Two driven wheels move a 3 kg indoor cleaning robot over tiles, carpet and door sills. This is the part that touches the floor.

- Hub: a smooth nylon rim 16 mm wide, 55.0 mm across at the gear side and 54.7 mm at the other.
- The axle runs 32.5 mm above the floor, which fixes the rolling radius.
- Room: at most 0.5 mm beyond the hub on either side, and 35 mm above the axle.
- Load: 16 N on each wheel, with up to 0.4 N m of drive torque in either direction.
- It should bite on the edge of a 15 mm sill, yet roll quietly at 0.3 m/s.
- It must not creep round the hub or come off, and must not mark floors.
- 120,000 a year.

Grip, and a hold on a smooth rim, are the two problems. Moulding TPU straight over the nylon hub answers the second without glue or a stretched fit. At peak torque the joint carries 0.4/0.0274 = 15 N over some 2,750 mm², only 0.005 MPa.

The tread has 20 grooves on each side, 1.8 mm deep and 3.6 mm wide at the surface, to hook on a sill's edge. The two rows are staggered by half a pitch, so a groove meets the floor every 5 mm instead of every 10, which evens out the rolling. About 3.2 mm of rubber stays under them.

Each groove runs from one side to the middle and narrows inward, so the mould simply opens along the axle, parted at mid-width, and needs no slides. The tread is crowned by 0.1 mm and its shoulders are bevelled by about 1 mm.

CAD program (build123d, mm):

```python
"""Tyre. The axle is the z axis; the hub's gear side lies at z = -0.8 and its other side at z = -16.8."""

import math
from build123d import *

DRAFT = 0.6
LEAN = math.tan(math.radians(DRAFT))
HUB_END = -16.8
WHEEL_R = 32.5
WHEEL_W = 16
HUB_R = 27.5
LUGS = 20
ADD = Mode.ADD
CUT = Mode.SUBTRACT


def poly(*corners, r=0):
    turn = sum(a[0] * b[1] - a[1] * b[0] for a, b in zip(corners, corners[1:] + corners[:1]))
    with BuildSketch() as sketch:
        Polygon(*(corners if turn > 0 else corners[::-1]), align=None)
        if r:
            fillet(sketch.vertices(), r)
    return sketch.sketch


def outlines(sketches):
    faces = [f for s in (sketches if isinstance(sketches, list) else [sketches]) for f in s.faces()]
    return [f if f.normal_at().Z > 0 else -f for f in faces]


def pad(sketches, z0, z1, mode=ADD, draft=DRAFT, on=Plane.XY, r=0):
    """Extrudes from z0 to z1, narrowing toward z1 by the draft; r rounds the edges at z1."""
    blocks = [extrude(face, abs(z1 - z0), taper=draft, mode=Mode.PRIVATE).solid() for face in outlines(sketches)]
    if r:
        blocks = [b.fillet(r, b.edges().group_by(Axis.Z)[-1]) for b in blocks]
    places = on if isinstance(on, list) else [on]
    add([place * Pos(0, 0, z0) * (b if z1 > z0 else b.mirror(Plane.XY)) for b in blocks for place in places], mode=mode)


def ring(section, mode=ADD, at=(0, 0), about=0, angle=360):
    """Revolves a section (radius, z) about an upright axis; an arc lies evenly about the direction 'about'."""
    face = poly(*section) if isinstance(section, list) else section
    turned = revolve(Plane.XZ * face, Axis.Z, angle, mode=Mode.PRIVATE)
    add(Location((*at, 0), about - angle / 2) * turned, mode=mode)


face, middle = HUB_END + WHEEL_W, HUB_END + WHEEL_W / 2
groove = poly((WHEEL_R - 1.8, -1.3), (WHEEL_R + 1, -2.1), (WHEEL_R + 1, 2.1), (WHEEL_R - 1.8, 1.3))
with BuildPart() as tyre:
    ring([(HUB_R, face), (WHEEL_R - 1, face), (WHEEL_R - 0.1, face - 1), (WHEEL_R, middle), (WHEEL_R - 0.1, HUB_END + 1), (WHEEL_R - 1, HUB_END), (HUB_R - LEAN * WHEEL_W, HUB_END)])
    for end, phase in ((face + 1, 0.25), (HUB_END - 1, 0.75)):
        pad(groove, end, middle, CUT, 1, [Rot(0, 0, (k + phase) * 360 / LUGS) for k in range(LUGS)])

result = tyre.part
```
